Two small cameras look out of the front of a rescue drone, down at the water. They need a holder that lifts out with them. Datum: ring centre, x outward, z = 0 on top of the equipment tray, mm.

- Tray: two 2.9 screws at (324, ± 18) hold the part down.
- Flight board: reaches out to x = 317.
- Cameras: 19 square, 30.5 from back to lens tip, 9 g each, looking outward and 33 degrees down. The middle of each back face is at (347.9, ± 23, 24.9). Two M2 threads sit 7 off the middle both ways, on one diagonal; the plug is in the middle of the back.
- Way out: a hatch of 100 x 46 above, its 100 along x, with both cameras on.
- Both views must keep their direction when the craft lands hard.
- Salt damp; 2,000 a year.

One bend does the whole job. A short foot lies on the tray, and a flange folded up by 57 degrees faces the cameras 33 degrees below the horizon. Both cameras share that flange, so they stay parallel whatever the bend's error.

The sheet is 1 mm aluminium 5052, laser cut, with a 1 mm inside radius that it takes without cracking. For two cameras of 9 g that is stiff enough.

The part is 70 mm wide, 2.5 mm more than the cameras at each side. The flange is 42 mm long and ends about 3 mm above them. With its cameras on, it passes the 100 x 46 mm hatch when turned by a quarter, its width along the 100 mm and the flange upright. Across the 46 mm it then takes 40.9 mm: 30.5 mm of camera and lens, and 10.4 mm from the cameras' backs to the end of the foot. The foot starts at x = 320, clear of the flight board, and has two 3.4 mm holes.

Behind each camera a 12 mm hole lets the plug through, between two 2.4 mm screw holes.

The part in CadQuery (millimetres):

```python
"""Camera bracket. Stands on the tray, under its two outer screws, and comes out through the hatch with both cameras."""

import math
import cadquery as cq

POD_AT = (368, -40.5)
POD_TILT = 33
LENS_X = -7
LENS_Y = 23
CAMERA_BACK = -28.5
CAMERA_SCREW = 7
DECK_Z = -45
SHEET = 1
BEND_R = 1
DECK_HOLES = [(x, y) for x in (267, 324) for y in (-18, 18)]  # a straight driver reaches them through the hatch
CLEAR_3 = 3.4
CLEAR_2 = 2.4
FLANGE_W, FLANGE_L, FLANGE_PORT, FLANGE_FOOT = 70, 42, 12, 320


def polar(radius, angle, z=0):
    return cq.Vector(radius * math.cos(math.radians(angle)), radius * math.sin(math.radians(angle)), z)


def tan(angle):
    return math.tan(math.radians(angle))


POD = cq.Location((POD_AT[0], 0, POD_AT[1]), (0, 1, 0), 90 + POD_TILT)
TRAY_TOP = DECK_Z + SHEET
FLANGE_MID = cq.Vector((POD * cq.Location((0, 0, CAMERA_BACK - SHEET / 2))).toTuple()[0])
FLANGE_X = FLANGE_MID.x - (FLANGE_MID.z - TRAY_TOP - SHEET / 2) * tan(POD_TILT)  # where the camera flange meets its foot
CAMERA_HOLES = [(LENS_X + s * CAMERA_SCREW, y + s * CAMERA_SCREW) for y in (-LENS_Y, LENS_Y) for s in (-1, 1)]

tip = cq.Vector(FLANGE_X, SHEET / 2) + polar(FLANGE_L, 90 - POD_TILT)
half = polar(SHEET / 2, -POD_TILT)  # from the flange's middle line to its outer face
miter = SHEET / 2 * tan((90 - POD_TILT) / 2)
outer, inner = FLANGE_X + miter, FLANGE_X - miter

# the folded strip of sheet
bracket = (
    cq.Workplane("XZ")
    .polyline([
        (FLANGE_FOOT, 0),
        (outer, 0),
        (tip.x + half.x, tip.y + half.y),
        (tip.x - half.x, tip.y - half.y),
        (inner, SHEET),
        (FLANGE_FOOT, SHEET),
    ])
    .close()
    .extrude(FLANGE_W / 2, both=True)
    .edges(cq.selectors.NearestToPointSelector((inner, 0, SHEET)))
    .fillet(BEND_R)
    .edges(cq.selectors.NearestToPointSelector((outer, 0, 0)))
    .fillet(BEND_R + SHEET)
)

# screw holes in the foot
bracket = bracket.cut(cq.Workplane("XY").pushPoints(DECK_HOLES[2:]).circle(CLEAR_3 / 2).extrude(2))

# screw holes and lens ports in the camera flange
camera_plane = cq.Plane(cq.Location((0, 0, -TRAY_TOP)) * POD * cq.Location((0, 0, CAMERA_BACK)))
bracket = bracket.cut(cq.Workplane(camera_plane).pushPoints(CAMERA_HOLES).circle(CLEAR_2 / 2).extrude(-2))
bracket = bracket.cut(
    cq.Workplane(camera_plane)
    .pushPoints([(LENS_X, -LENS_Y), (LENS_X, LENS_Y)])
    .circle(FLANGE_PORT / 2)
    .extrude(-2)
)

result = bracket
```
